Background: a combat robot's spinning disc is carried on a shaft between two bearings. One shaft a year.

Places are in mm from the robot's centre line.

- Inner rings, 12 mm bore, lie from 22.7 to 42.7 on both sides. Bearing centres are at 34.5.
- The disc's hub, 12 mm bore, runs from 5 left to 22.7 right, with a keyway for a 4 × 4 × 25 key.
- Clamp collars, 12 mm bore and 10 mm wide, sit outside each ring and from 5 to 15 left.
- The shaft enters from the right, through parts already in place. The key follows from the left end.
- A hit puts 7,000 N on the hub, centred 6 right.
- The drive slips at 1.3 N m.
- Speed reaches 15,070 rpm.
- All parts must slide on by hand.

Bending decides the steel, as 1.3 N m of torque is trivial. The hub spreads the hit over 27.7 mm, and the moment peaks near 96 N m. With the keyway cut, the section has about 128 mm³, so the stress reaches 750 MPa. Mild or stainless bar would stay bent. Hardened 42CrMo4 yields at 900 MPa or more: enough, but with little in hand, so the shaft should be checked after hard fights.

It is turned, milled, hardened and then ground to 11.98 mm. That is 0.02 mm under the bores, so rings, hub and collars slide on by hand. There are no shoulders, because the shaft has to pass through everything from one side. The collars locate it.

The keyway, 4 mm wide and 2.5 mm deep, runs from end to end so that the key can slide in from the left. The shaft is 130 mm long, from 54 left to 76 right. Both ends have 0.4 mm chamfers.

CAD program (CadQuery, mm):

```python
"""Weapon shaft. Keyed from end to end; z = 0 is the robot's centre line."""

import cadquery as cq

LEAD_IN = 0.4
SHAFT_D, SHAFT_RIGHT, SHAFT_LENGTH = 12, 76, 130
SHAFT_SEAT = SHAFT_D - 0.02  # ground to slide through the hub and both inner rings by hand
KEY = 4
KEY_SINK = 2.5

keyway = cq.Workplane("XY", origin=(SHAFT_D / 2, 0, 0)).box(2 * KEY_SINK, KEY, 2 * SHAFT_LENGTH)

shaft = (
    cq.Workplane("XY", origin=(0, 0, SHAFT_RIGHT))
    .circle(SHAFT_SEAT / 2)
    .extrude(-SHAFT_LENGTH)
    .edges("%CIRCLE")
    .chamfer(LEAD_IN)
    .cut(keyway)
)

result = shaft
```
